A steel plate carries the three cutting motors of a robot mower and hangs on two parallel links. We need the upright piece that joins the plate to the links' pins, one at each side, 3,000 a year.

Take the plate's upper face as datum. Two horizontal pins, 9.96 mm in diameter, lie one above the other at heights 14 and 55 mm, and pass through the pieces of both sides. The plate's front edge is 2 mm ahead of the pins; behind them it is free for 120 mm. The links swing on the inner side, so that side must be flat.

If a cutter meets an obstacle at full thrust, each piece takes 620 N forward at the lower pin and 390 N rearward at the upper one. Wet grass all season.

All forces lie in the plane of the piece, so a flat lug on edge is enough: 3 mm S235, laser cut, tumbled, welded to the plate and zinc plated with it.

The lower pin presses with 620 / (10 x 3) = 21 MPa. At the foot the two forces leave 390 x 55 − 620 x 14 = 12.8 N m. Over 112 mm of length on the plate that is only about 2 MPa, so bearing at the pins settles the thickness.

The front is 70 mm high, with 15 mm of steel above the upper pin's centre and 16 mm ahead of both. From there the edge slopes down to a 10 mm tail, 110 mm behind the pins, which gives a long weld with little weight.

The laser cuts the holes to 9.5 mm, and they are reamed to 10.1 mm in line after welding. Otherwise weld distortion would make the long pins bind. Holes cut to 10.1 mm at once would leave the reamer no steel; at 9.5 mm, 0.3 mm all round is left to take up the distortion.

CAD program (CadQuery, mm):

```python
"""Carrier lug, drawn lying flat: x is forward from the mower's drive axle, y is up from the ground with the cutters at their highest, z is the thickness.
The plate's upper face, the brief's datum, lies at y = HEAD_Z = 123, and the pins at x = CARRIER_PIVOT_Y = 614.4."""

import math
import cadquery as cq

CUT_LOW, CUT_HIGH = 20, 70
HEAD_DROP = 53  # from the motor's flange down to the blades
HEAD_Z = CUT_HIGH + HEAD_DROP
LINK_L = 130
PIVOT_T = 3
LINK_PIN_HOLE = 9.5  # as the laser cuts it; reamed to 10.1 in line after welding
PIVOT_Y, PIVOT_Z = 742, (112, 153)
RISE = (CUT_HIGH - CUT_LOW) / 2
LINK_ANGLE = math.degrees(math.asin(RISE / LINK_L))
CARRIER_PIVOT_Y = PIVOT_Y - LINK_L * math.cos(math.radians(LINK_ANGLE))

CARRIER_PIVOTS = [(CARRIER_PIVOT_Y, z + RISE) for z in PIVOT_Z]


def carrier_lug():
    y, top = CARRIER_PIVOTS[1]
    return (
        cq.Workplane("XY")
        .polyline([(y - 110, HEAD_Z), (y + 16, HEAD_Z), (y + 16, top + 15), (y - 14, top + 15), (y - 110, HEAD_Z + 10)])
        .close()
        .extrude(PIVOT_T)
        .edges("|Z").edges(">Y").fillet(14)
        .edges("|Z").edges("<X").edges(">Y").fillet(4)
        .faces(">Z").workplane(origin=(0, 0, 0))
        .pushPoints(CARRIER_PIVOTS)
        .hole(LINK_PIN_HOLE)
    )


result = carrier_lug()
```
